Between the gear motor and the charging wheel of a circuit breaker's spring drive runs an intermediate shaft, which this brief covers. Measured forward from the rear plate's inner face, it carries a 40 mm bore ball bearing from -18 to 0 mm, a backstop with a keyed 40 mm bore from 0 to 50 mm, a freewheel of 40 mm bore that drives by its fit alone from 83 to 105 mm, a second ball bearing from 110 to 128 mm, and overhung in front a pinion with a 32 mm hexagon seat from 209.25 to 234.65 mm. Charging asks 1700 N m at the wheel, so the shaft carries 1700 x 18 / 100 = 306 N m, and at the pinion's 36 mm pitch radius the teeth push with 8.5 kN, or 9.05 kN with the 20° pressure angle. It must survive 10,000 charges between -30 and +40 °C; 300 are built a year.

The overhang governs. The pinion's middle lies 103 mm ahead of the front bearing's, so its teeth bend the shaft there with 9.05 kN x 103 mm = 932 N m. On 40 mm that is 932,000 / 6283 = 148 MPa, with 24 MPa of torsion. I choose 42CrMo4, turned, with ground seats.

The round seats have two fits. The bearings and the backstop sit on 40.01 mm, and the freewheel on 40.02 mm, because it has no key and drives by its grip. A 47.6 mm collar between backstop and freewheel gives both a shoulder. Ahead of the front bearing's seat the shaft drops by 1 mm, so bearing and freewheel slide freely over the long front end.

The backstop takes a 12 mm key in a 45 mm long keyway. The pinion sits on a hexagon, 31.88 mm across flats. It ends 0.3 mm short of the pinion's face, so that a washer on the M12 end thread clamps the pinion and not the shaft.

The model, in FreeCAD:

```python
"""Pinion shaft."""

import math
import FreeCAD as App
import Part
from FreeCAD import Vector

PITCH = {4: 0.7, 5: 0.8, 6: 1, 8: 1.25, 10: 1.5, 12: 1.75, 16: 2, 24: 3}  # ISO 261 coarse threads
UNDERCUT_W, UNDERCUT_DEEP = 1.3, 0.3  # run-out for the grinding wheel at a shoulder
PINION_HEX_PLAY = 0.12
POLE_HEX = 32
END_THREAD_L = 20
PLATE_T = 25.4
PLATE_GAP = 110
FACE = PLATE_GAP + PLATE_T
PINION_BEARING = (40, 80, 18)
FREEWHEEL = (40, 80, 22)
BACKSTOP_W = 50
KEY = (12, 8, 45)
KEY_SEAT = 15
PINION_JOURNAL = PINION_BEARING[0] + 0.01
FREEWHEEL_SEAT = FREEWHEEL[0] + 0.02
PINION_BODY = 47.625
FREEWHEEL_END = 107  # depth of the run-out between the freewheel's seat and the bearing's
ROLLER_W = 22
ARM_DEPTH = 137.5
ARM_T = 31.75
STUD_COLLAR = 9
LATCH_DEPTH = ARM_DEPTH + ARM_T + STUD_COLLAR
WHEEL_DEPTH = LATCH_DEPTH + ROLLER_W + STUD_COLLAR
WHEEL_SEAT = (WHEEL_DEPTH, WHEEL_DEPTH + PLATE_T - 0.3)
GEAR_DEPTH = 83


def toward(a, b, length):
    return a + (b - a).normalize() * length


def section(*corners):
    """Half of a round piece, as radius and height; a negative third number chamfers that corner."""
    spots = [Vector(0, c[0], c[1]) for c in corners]
    points = []
    for k, c in enumerate(corners):
        if len(c) > 2:
            points += [toward(spots[k], spots[n % len(spots)], -c[2]) for n in (k - 1, k + 1)]
        else:
            points.append(spots[k])
    return Part.Face(Part.makePolygon(points + points[:1]))


def core_hole(d, depth):
    """Diameter and depth of the drill before a tap."""
    pitch = PITCH[d]
    return round(d - pitch, 1) if d < 15 else round(2 * (d - pitch)) / 2, depth + 2.5 * pitch


def tapped(shape, d, z0, z1):
    """Blind threads from z0 down to z1."""
    core, depth = core_hole(d, z0 - z1)
    shape = shape.cut(Part.makeCylinder(core / 2, depth, Vector(0, 0, z0 - depth)))
    return shape.cut(Part.makeCylinder(d / 2, z0 - z1, Vector(0, 0, z1)))


def undercut(d, shoulder):
    """The corners of a grinding relief, from below upward; the ground seat lies above the shoulder."""
    return [(d / 2 - UNDERCUT_DEEP, shoulder), (d / 2 - UNDERCUT_DEEP, shoulder + UNDERCUT_W), (d / 2, shoulder + UNDERCUT_W)]


def flats(shape, across, z0, z1):
    """Six milled flats round the z axis."""
    radius = across / 2 / math.cos(math.radians(30))
    points = [Vector(radius * math.cos(math.radians(a)), radius * math.sin(math.radians(a)), z0) for a in range(0, 360, 60)]
    hexagon = Part.Face(Part.makePolygon(points + points[:1])).extrude(Vector(0, 0, z1 - z0))
    return shape.cut(Part.makeCylinder(across, z1 - z0, Vector(0, 0, z0)).cut(hexagon))


def key_plan():
    """The backstop's key, on the floor of its keyway."""
    r, y = KEY[0] / 2, -KEY_SEAT
    low = BACKSTOP_W / 2 - KEY[2] / 2 + r
    high = BACKSTOP_W / 2 + KEY[2] / 2 - r
    a, b = Vector(-r, y, low), Vector(r, y, low)
    c, d = Vector(r, y, high), Vector(-r, y, high)
    edges = [
        Part.Arc(a, Vector(0, y, low - r), b).toShape(),
        Part.LineSegment(b, c).toShape(),
        Part.Arc(c, Vector(0, y, high + r), d).toShape(),
        Part.LineSegment(d, a).toShape(),
    ]
    return Part.Face(Part.Wire(edges))


start, (shoulder, end), journal, body = -PINION_BEARING[2], WHEEL_SEAT, PINION_JOURNAL / 2, PINION_BODY / 2
profile = section((0, start), (journal, start, -1.5), (journal, BACKSTOP_W), (body, BACKSTOP_W, -0.5), (body, GEAR_DEPTH, -0.5), (FREEWHEEL_SEAT / 2, GEAR_DEPTH),
                  (FREEWHEEL_SEAT / 2, FREEWHEEL_END), *undercut(PINION_JOURNAL, FREEWHEEL_END), (journal, FACE), (journal - 0.5, FACE + 3), (journal - 0.5, end, -2.5), (0, end))
part = profile.revolve(Vector(0, 0, 0), Vector(0, 0, 1), 360)
part = flats(part, POLE_HEX - PINION_HEX_PLAY, shoulder, end)
part = part.cut(key_plan().extrude(Vector(0, -KEY[1], 0)))  # DIN 6885 keyway
part = tapped(part, 12, end, end - END_THREAD_L)

result = part.removeSplitter()
Part.show(result)
```
